Under a paint-spraying booth, a removable pan catches everything that drips and leads it to one valve. This piece is its floor and two opposite sides.

Needs:
- Two flat end plates close it by welding. They are 1,580 mm wide and 255 mm high, with 1,446 mm between them. The pan stands and slides on their lower edges, so nothing may hang below them except the valve.
- The valve has a 32 mm bore and is welded underneath, 620 mm from the middle of the length, to the right as seen from the near side, and 110 mm in from that side.
- Liquid from the whole area must reach the valve's line without being pushed there.
- Solvent or water-based paint, and scraping with hand tools.
- Twelve a year.

The valve lies close to one side, so the floor gets two unequal slopes. A flat gutter 76 mm wide runs the full length through the valve's line. From the near side the floor falls at 15 degrees over 72 mm; from the far side it falls at 4 degrees over 1,432 mm. That long slope rises only 100 mm, which leaves 155 mm of upright side within the 255 mm height.

I cut it from one 2 mm sheet of stainless 304 and make four parallel bends, so there is no seam in the wet floor. It is welded to the end plates and passivated; scraping would soon break a paint coat.

The broad slope sags under its own weight. Plain plate bending gives about 20 mm, which tilts its edge by about 0.04, against a fall of 0.07, so it still drains.

The gutter itself is level, so a last film has to be flushed toward the valve.

The pan stands on painted rails, which don't earth it reliably, and a static spark could light the vapour of solvent paint. So the near upright side has a 6.6 mm hole in its middle, 40 mm under the rim, for an M6 screw and a lead to the booth's earthed frame. I ask the booth's designer for an M6 x 20 screw, its nut and a 4 mm2 lead. The lead comes off only to let the emptied pan slide out, and goes back on before any spraying.

CAD program (OpenSCAD, mm):

```openscad
// Narrow drain pan.

$fn = 96;

NARROW = 370;
BOOTH_SIDE = 420;
SHEET = 2;
PAN_X = 725;
PAN_Z = 440;
PAN_TOP = 695;
DRAIN_X = 620;
DRAIN_IN = 110;
GUTTER = 76;
PAN_FALL = 4;
PAN_BANK = 15;
STUD_DOWN = 40;  // from the rim down to the earth screw's hole, in the near side

bend_radius = SHEET;  // inside the bends
x = PAN_X - SHEET;
y = NARROW + BOOTH_SIDE;
v = GUTTER / 2;
rim = PAN_TOP - PAN_Z;
drain_y = DRAIN_IN - y;
eps = 0.1;

// The space within the pan's outer faces, with sharp corners and carried on above the rim.
module envelope() {
    near_run = DRAIN_IN - v;
    far_run = 2 * y - DRAIN_IN - v;
    above = rim + 10;
    polygon([
        [-y, above],
        [-y, near_run * tan(PAN_BANK)],
        [drain_y - v, 0],
        [drain_y + v, 0],
        [y, far_run * tan(PAN_FALL)],
        [y, above]
    ]);
}

// The bent sheet, seen along the gutter.
module section() {
    outer_radius = bend_radius + SHEET;
    intersection() {
        difference() {
            offset(r = outer_radius) offset(delta = -outer_radius) envelope();
            offset(r = bend_radius) offset(delta = -outer_radius) envelope();
        }
        translate([-y - 1, -1]) square([2 * y + 2, rim + 1]);
    }
}

// Its floor falls from both sides to a gutter, in which the drain lies.
module drain_pan() {
    difference() {
        rotate([90, 0, 90])
            linear_extrude(height = 2 * x, center = true)
                section();

        // drain
        translate([DRAIN_X, drain_y, -eps])
            cylinder(d = 32, h = SHEET + 2 * eps);

        // earth screw
        translate([0, -y + SHEET + eps, rim - STUD_DOWN])
            rotate([90, 0, 0])
                cylinder(d = 6.6, h = SHEET + 2 * eps);
    }
}

drain_pan();
```
